When a pen plotter's gantry overruns, this part must stop it against steel blocks locked in a slot of the side beam. There's one at each end of the gantry, 800 a year. Measure from an M5 slot nut in the middle of the gantry beam's flat rear face, which is 20 mm high. A carriage plate's flat underside is 10 mm above the nut. The side beam's face is 19 mm outboard, and the middle of its slot is 33 mm below the nut; the slot is 6.3 mm wide at its neck and 6.1 mm deep. A moving belt passes 4.1 mm behind the gantry beam's rear face, 10 to 16 mm below the nut. At full motor force each end takes 19 N, forward or backward, and in normal travel nothing may rub.

Only 4.1 mm is free in front of the belt, which suggests a flat plate. I take 3 mm 5052 aluminium, laser cut and anodised, and keep 1.1 mm clear.

One M5 screw holds it. The flat top edge lies against the carriage plate, so the finger can't turn about that screw. From there the plate tapers down to a toe 4 mm high, which reaches 4.5 mm into the slot. That leaves 1.15 mm above and below at the neck and 1.6 mm to the slot's floor.

The toe's root is the weakest place: 19 N at 10.5 mm on a 4 x 3 mm section gives 19 x 10.5 / 6 = 33 MPa, well inside what 5052 takes, and the plate can spring a little on impact. All corners are rounded to 1.5 mm. Turned over, the same part serves the other end.

CAD program (CadQuery, mm):

```python
"""Stop finger. About its screw; the top edge lies against the carriage plate, the toe runs in the side beam's slot."""

import cadquery as cq

CLEAR = {2: 2.4, 3: 3.4, 4: 4.5, 5: 5.5}
CELL = 20
SIDE_X = 120
SIDE_CELLS = 3
FOOT_H = 15
DECK_Z = FOOT_H + CELL
TOP_Z = DECK_Z + SIDE_CELLS * CELL
THIN_T = 3
MGN12 = dict(w=12, h=8, pitch=25, hole=3.5, bore=(6, 4.5), height=13, gap=3, block_w=27, grid=(20, 20), thread=(3, 3.5))
GANTRY_Z = TOP_Z + MGN12["height"]
FINGER_X, FINGER_PAD, FINGER_HEEL, TOE_H, TOE_IN = 91, (-8, 13), 5, 4, 4.5
STOP_Z = DECK_Z + SIDE_CELLS * CELL / 2


def plate(outline, thickness, *holes):
    """A flat piece on z = 0; holes: (diameter, places)."""
    part = cq.Workplane("XY").placeSketch(outline).extrude(thickness)
    for diameter, places in holes:
        part = part.faces(">Z").workplane(origin=(0, 0, 0)).pushPoints(places).hole(diameter)
    return part


(inner, outer), tip, toe = FINGER_PAD, SIDE_X - CELL / 2 + TOE_IN - FINGER_X, STOP_Z - GANTRY_Z + CELL / 2
outline = (
    cq.Sketch()
    .polygon([
        (inner, CELL / 2), (inner, -CELL / 2), (FINGER_HEEL, toe - TOE_H / 2), (tip, toe - TOE_H / 2), (tip, toe + TOE_H / 2),
        (outer, toe + TOE_H / 2), (outer, CELL / 2), (inner, CELL / 2),
    ])
    .vertices()
    .fillet(1.5)
)

result = plate(outline, THIN_T, (CLEAR[5], [(0, 0)]))
```
